- Standing surface of a step from which a farmer looks into a feed mixer.
- It rests on a rim of flat bar, 4 mm thick and set on edge. The rim measures 445 × 430 mm outside, with corners of 100 mm radius and a gap of 60 mm in the middle of one 445 mm side.
- On one step an arm also passes under the middle; on the other, nothing supports it inside the rim. One design must suit both.
- One person stands on it; allow 1500 N on one foot, anywhere.
- Wet boots, manure and ammonia. Rim and tread are zinc-coated together after welding.
- Two to a machine, 24 a year.

On the step without an arm the plate spans the rim freely, so one foot in the middle is the worst case. With 1500 N on a patch of 100 mm diameter, a simply supported 4 mm plate of this size sees about 120 N/mm², half the yield of S235. It gives by about 2.5 mm. At 3 mm the stress would rise to about 210 N/mm², too close to yield.

The outline is 441 × 426 mm with corners of 98 mm, which is 2 mm inside the rim's edge all round. The plate therefore lies on half the bar's thickness, and the other half is a ledge for the weld. No edge stands out to catch a shin.

It is laser-cut from S235 chequer plate, 4 mm thick without its ribs, and needs no bending. The ribs lie upward, because plain galvanised steel is slippery under wet boots. They come rolled on the plate, so the program draws only the 4 mm below them, and the stresses above leave them out. The grip covers the whole tread and cannot peel off in the manure, as a glued grit strip can. Manure that fills the plate up to its ribs must be brushed off, or they no longer grip.

CAD program (CadQuery, mm):

```python
"""Step tread."""

import cadquery as cq

TREAD = (445, 430)
TREAD_R = 100
TREAD_T = 4  # chequer plate without its ribs, which lie upward and are not drawn


result = (
    cq.Workplane("XY")
    .rect(TREAD[0] - 4, TREAD[1] - 4)
    .extrude(TREAD_T)
    .edges("|Z")
    .fillet(TREAD_R - 2)
)
```
